When a drive tray's latch lets go, its lever should spring open by itself so that a finger can get behind it. Design the spring.

Take the lever's axis as datum, with x to the right and y to the front.

1. The lever turns 55° anticlockwise, seen from above, from shut to open.
2. A 2.9 mm pin runs through the middle. The seat's walls are 2.9 mm from the axis, and it is 11.8 mm long.
3. The fixed end can bear on the housing around (−2.5, −9.4).
4. The moving end can bear on the back of the shut lever, a face at y 8.7, around x 10.
5. Torque: at least 8 N mm fully open, at most 40 N mm shut.
6. The seat must hold the spring centred while the pin is pushed through.
7. 500,000 a year, indoors.

A torsion spring fits around the pin and acts directly on the lever. It is coiled from 0.7 mm hard-drawn stainless 302 wire.

The mean coil radius is 2.3 mm. That leaves 0.25 mm to the seat's walls, which centre it, and 0.5 mm around the pin. Just over ten turns at 0.85 mm pitch make the coil about 9.3 mm long in the 11.8 mm seat; the open pitch keeps the turns from rubbing.

The stiffness is EI/L = 2,275 / 154.3 = 14.7 N mm per radian. Wound 100° when shut, it gives 26 N mm. After the lever's 55° it still has 45° of winding and 12 N mm.

Both legs are straight and leave the coil at a tangent, 9.5 mm to the housing and 12.8 to the lever. The coil is left-handed, so shutting the lever winds it tighter, the direction in which a torsion spring should work.

CAD program (CadQuery, mm):

```python
"""Lever spring, drawn wound, as it sits with the lever shut. Free, its moving leg stands 100° further anticlockwise."""

from math import asin, atan2, degrees, hypot
import cadquery as cq

LABEL_BACK = 8.7
WIRE_D = 0.7
COIL_R = 2.3
COIL_TURNS = 10
COIL_PITCH = 0.85
FIXED_TIP, MOVING_TIP = (-2.5, -9.4), (10, LABEL_BACK - WIRE_D / 2)


def lever_spring_path():
    """Tips and lengths of both legs, the fixed leg's heading, and the angle that the coil winds clockwise between the legs."""
    legs = [(hypot(*tip) ** 2 - COIL_R**2) ** 0.5 for tip in (FIXED_TIP, MOVING_TIP)]
    first = degrees(atan2(-FIXED_TIP[1], -FIXED_TIP[0]) + asin(COIL_R / hypot(*FIXED_TIP)))
    last = degrees(atan2(MOVING_TIP[1], MOVING_TIP[0]) - asin(COIL_R / hypot(*MOVING_TIP)))
    wrap = 360 * COIL_TURNS + first - last
    z = COIL_PITCH * wrap / 720
    return [(*FIXED_TIP, -z), (*MOVING_TIP, z)], legs, first, wrap


tips, _, heading, wrap = lever_spring_path()
coil = cq.Wire.makeHelix(COIL_PITCH, COIL_PITCH * wrap / 360, COIL_R, lefthand=True).moved(
    cq.Location(cq.Vector(0, 0, tips[0][2]), cq.Vector(0, 0, 1), heading + 90)
)
spring = (
    cq.Workplane(cq.Plane(coil.positionAt(0), None, coil.tangentAt(0)))
    .circle(WIRE_D / 2)
    .sweep(coil, isFrenet=True)
)
for tip, end in zip(tips, (coil.positionAt(0), coil.positionAt(1))):
    leg = end - cq.Vector(*tip)
    spring = spring.union(
        cq.Workplane(cq.Plane(cq.Vector(*tip), None, leg))
        .circle(WIRE_D / 2 - 0.01)
        .extrude(leg.Length + 0.1)
    )

result = spring
```
